An air cylinder pushes and pulls a forked crank with up to 3,016 N at every stroke, and this pin joins the two. The crank is 60 mm wide with a 26 mm slot in its middle and a 16 mm bore through both cheeks; in the slot stands a rod eye whose ball is 21 mm wide with a 16 mm bore. The pin has to be put in and taken out by hand from one side inside a cramped housing, must not wander out, and sees a stroke every few seconds in dusty air; 40 are needed a year.

The load sits on 21 mm of ball between two 17 mm cheeks. Taken at the middle of each cheek, the bending is 1,508 N × 16.25 mm = 24.5 N m, or 61 MPa in a 16 mm pin. Strength is no problem, but wear from constant small turning is, so I use 42CrMo4, turned, hardened and ground.

The pin is 15.97 mm across, which leaves 0.03 mm of play, so it slides in by hand. A collar of 20 mm, 3 mm thick, stops it at one cheek. At the other a circlip sits in a groove 60.6 mm from the collar, which leaves the 60 mm crank a little end play and no pinch. Beyond the groove 2 mm of pin remain to back up the clip. The tip is chamfered to find its way through cheek, ball and cheek.

The model, in OpenSCAD:

```openscad
// Crank pin.

$fn = 96;

LEAD = 0.8;  // lead-in of bores and shaft ends
CRANK_PIN = 16;
CRANK_L = 60;
CLIP_GROOVE = 15.2;  // DIN 471
CLIP_WIDTH = 1.1;  // groove's width
PIN_END = 2;
PIN_PLAY = 0.03;
COLLAR_T = 3;
COLLAR_RIM = 2;
CRANK_GRIP = CRANK_L + 0.6;
eps = 0.01;

module round_tube(d, wall, length) {
    difference() {
        cylinder(d = d, h = length);
        translate([0, 0, -eps])
            cylinder(r = d / 2 - wall, h = length + 2 * eps);
    }
}

module clip_groove(d, z) {
    translate([0, 0, z])
        round_tube(d + 2, (d + 2 - CLIP_GROOVE) / 2, CLIP_WIDTH);
}

// A pin from its free end to its collar, whose face is z = 0. seat: the hole that the collar covers.
module journal(d, grip, seat) {
    r = (d - PIN_PLAY) / 2;
    end = grip + CLIP_WIDTH + PIN_END;
    collar = seat / 2 + COLLAR_RIM;

    rotate_extrude()
        polygon([
            [0, end],
            [r - LEAD, end],
            [r, end - LEAD],
            [r, 0],
            [collar, 0],
            [collar, -COLLAR_T],
            [0, -COLLAR_T]
        ]);
}

difference() {
    journal(CRANK_PIN, CRANK_GRIP, CRANK_PIN);
    clip_groove(CRANK_PIN, CRANK_GRIP);
}
```
